A wristwatch's winding crown needs a renewable bearing and sealing surface where it enters the steel case; we need 20 a year. Measured outward from the watch's centre, the case band runs from 17.5 to 21.5 mm and has a radial hole of 2.9 mm through it. The movement's edge turns up at 17.45. The crown, also stainless steel, has a boss 2.21 across that starts at 19.0, with a rubber ring of 1.6 bore and 0.4 cord in a groove from 19.6 to 20.15. The crown's underside stands at 21.55 when it is home, and it pulls out by 0.8. It is turned daily and meets sweat and dust.

The ring must stay on a smooth bore both with the crown home and pulled, so from 19.6 to 20.95. A sleeve from 17.6 to 21.44 covers that and guides the boss.

I turn it from nickel silver, because a stainless crown running in stainless tends to gall, and polish it. The bore is 2.25: 0.04 of play on the boss, and 0.325 of room for the 0.4 cord, a squeeze of about 19 %. The outside is 2.92, pressed 0.02 into its hole, which leaves a wall of 0.335. The press closes the bore by about 0.02 and would halve the play, so the bore is reamed back to 2.25 and polished once the tube is in the case.

The ends are set back. The band is round, so at the tube's edge its surface has already fallen to 21.45; stopping at 21.44 keeps the rim from standing proud. The inner end stays 0.15 clear of the movement.

On a sharp outer edge of the bore the ring, 2.4 across when free, would be cut as the crown goes in. So the tube's mouth has a polished lead-in, 2.5 across at the rim and narrowing to 2.25 over 0.35; that ends at 21.09, outside the ring's 20.95, and leaves 0.21 of wall at the rim.

CAD program (FreeCAD, mm):

```python
"""Crown tube."""

import FreeCAD as App
import Part
from FreeCAD import Vector

CASE_R = 21.5
BORE_R = 17.5
SEAL_BORE = 2.25
TUBE_D = 2.9
TIGHT = 0.01
MOUTH_D = 2.5  # polished lead-in for the ring, which is 2.4 across when free
MOUTH_L = 0.35

bottom = BORE_R + 0.1
top = CASE_R - 0.06

tube = Part.makeCylinder(TUBE_D / 2 + TIGHT, top - bottom, Vector(0, 0, bottom))
bore = Part.makeCylinder(SEAL_BORE / 2, top - bottom, Vector(0, 0, bottom))
mouth = Part.makeCone(SEAL_BORE / 2, MOUTH_D / 2, MOUTH_L, Vector(0, 0, top - MOUTH_L))

result = tube.cut(bore).cut(mouth).removeSplitter()
Part.show(result)
```
